Design the second of three compound gears in a walking toy's gearbox. It turns at about 900 rpm for some hundreds of hours at most, in grease.

Heights are from the floor of the gear chamber, which is 10 mm high.
- It turns on a fixed 2 mm steel pin.
- Driven by a nylon pinion: 10 teeth, module 0.5, 20°, profile shift +0.3, 9.5 mm away, from 3.2 to 6.6 mm high.
- Drives a nylon wheel: 38 teeth, module 0.5, 20°, profile shift −0.3, 12 mm away, from 6.8 to 9.6 mm high.
- Ratios: 2.8 in and 3.8 out.
- Torque: up to 9 N mm when the toy's legs are held.
- Room: radius 3.1 mm below height 3.2, because another wheel passes there; radius 7.9 mm from there to 6.8.
- 200,000 a year.

The ratios fix the teeth: 28 on the wheel and 10 on the pinion. The wheel takes a shift of −0.3 and the pinion +0.3, so both pairs keep their standard centre distances and the small pinion gets thicker roots.

Both mates are nylon, so this gear is acetal: unlike plastics wear each other less. One injection moulding joins wheel, pinion and hub, and no joint can slip.

The wheel is 2.8 mm wide, from 3.6 to 6.4 mm high, and 14.7 mm across, inside its 7.9 mm radius. The pinion runs on to 9.8 mm and covers the next wheel's full width. At its pitch radius of 2.5 mm, 9 N mm means 3.6 N on a tooth, or about 9 MPa at the root.

A slim hub, 3.8 mm across, reaches down past the neighbouring wheel. The gear is thus 9.6 mm long, with 0.4 mm of end play, and its 2.1 mm bore guides it over that whole length.

The model, in CadQuery:

```python
"""Second gear."""

import math
import cadquery as cq

DRAFT = 0.6
PLAY = 0.2
RUN = 0.1
PIN_D = 2
SHIFT, BACKLASH = 0.3, 0.1
STAGES = ((8, 24), (10, 28), (10, 38), (10, 36))  # pinion and wheel, from the motor to the crankshaft: 115 to 1
MODULES = (0.5, 0.5, 0.5, 0.6)
CHAMBER = 10
GEAR_W = 2.8


def sin(degrees):
    return math.sin(math.radians(degrees))


def cos(degrees):
    return math.cos(math.radians(degrees))


def tan(degrees):
    return math.tan(math.radians(degrees))


def polar(radius, degrees):
    return radius * cos(degrees), radius * sin(degrees)


PINION, WHEEL = 0, 1


def teeth(stage, member, z, width):
    """The involute pinion or wheel of a stage, of 20 degrees, with a tooth on +x. The motor's pinion is topped, so that its teeth keep a land."""
    count, module, shift = STAGES[stage][member], MODULES[stage], SHIFT if member == PINION else -SHIFT
    pitch = module * count / 2
    base, tip, root = pitch * cos(20), pitch + module * ((1 if count >= 10 else 0.9) + shift), pitch - module * (1.25 - shift)
    middle = (base + tip) / 2

    def half_angle(r):
        roll = math.acos(base / max(r, base))
        return math.degrees((module * (math.pi / 2 + 2 * shift * tan(20)) - BACKLASH / 2) / (2 * pitch) + tan(20) - math.radians(20) - math.tan(roll) + roll)

    profile = cq.Workplane("XY", origin=(0, 0, z))
    for k in range(count):
        def flank(r, way):
            return polar(r, 360 * k / count + way * half_angle(r))

        start = flank(root, -1)
        profile = profile.lineTo(*start) if k else profile.moveTo(*start)
        profile = (
            profile.lineTo(*flank(base, -1))
            .threePointArc(flank(middle, -1), flank(tip, -1))
            .lineTo(*flank(tip, 1))
            .threePointArc(flank(middle, 1), flank(base, 1))
            .lineTo(*flank(root, 1))
        )
    return profile.close().extrude(width)


GEAR_GAP = (CHAMBER - 3 * GEAR_W) / 4
PLANES = [GEAR_GAP + k * (GEAR_W + GEAR_GAP) for k in range(3)]  # the three planes that wheels turn in

wheel_at = PLANES[1]
waist = wheel_at + GEAR_W

# the hub narrows from the waist down by the draft
hub = (
    cq.Workplane("XZ")
    .polyline([(0, PLAY), (3.8 / 2 - (waist - PLAY) * tan(DRAFT), PLAY), (3.8 / 2, waist), (0, waist)])
    .close()
    .revolve(360, (0, 0), (0, 1))
)
bore = cq.Workplane("XY").circle((PIN_D + RUN) / 2).extrude(CHAMBER)

result = (
    hub
    .union(teeth(1, WHEEL, wheel_at, GEAR_W))
    .union(teeth(2, PINION, waist, CHAMBER - PLAY - waist))
    .cut(bore)
)
```
